To stop a milling head's body from turning, a pin in its torque arm enters an 18 mm hole in a block on the machine's spindle nose at every tool change. The arm's bore is 18 mm wide and runs from its underside, the datum, up to 26.5 mm. The block's lower face lies between 63 and 68 mm up, depending on the machine, and the pin is set to reach 6.5 mm into it. It then takes 2,615 N sideways near its tip. A lock sleeve with an 18.03 mm bore slides along it between arm and block. The pin may hang 30 mm below the arm, and coolant reaches it. Quantity: 1,000 a year.

The hole in the block fixes the diameter, so strength has to come from the steel. At the highest setting the load acts 48 mm above the arm's bore: 2,615 × 48 / 572 mm³ = 220 MPa. Hardened C45 carries that, and its hard surface also resists wear from the sleeve and the block. The pin is turned, hardened and ground.

It is ground to 17.99 mm, 0.01 mm under the arm's bore and the block's hole, because play here shows up as movement at the cutter. The tip narrows to 15 mm over 3 mm, so the pin finds the hole when it arrives up to 1.5 mm off centre.

The length is 92 mm. At the lowest setting 22.5 mm hangs below the arm, and 17.5 mm at the highest. The pin therefore fills the whole bore at every setting. The lower end has a 0.5 mm chamfer.

The part in CadQuery (millimetres):

```python
"""Positioning pin. z = 0 is its lower end, 17.5 to 22.5 mm below the arm's underside."""

import cadquery as cq

EDGE = 0.5  # usual chamfer
PIN_D = 18
PIN_L = 92
PIN_PLAY, PIN_TIP_D, PIN_TIP_L = 0.01, 15, 3  # g6, with a cone that finds the stop block

d = PIN_D - PIN_PLAY
result = (
    cq.Workplane("XZ")
    .polyline(
        [
            (0, 0),
            (d / 2 - EDGE, 0),
            (d / 2, EDGE),
            (d / 2, PIN_L - PIN_TIP_L),
            (PIN_TIP_D / 2, PIN_L),
            (0, PIN_L),
        ]
    )
    .close()
    .revolve(360, (0, 0), (0, 1))
)
```
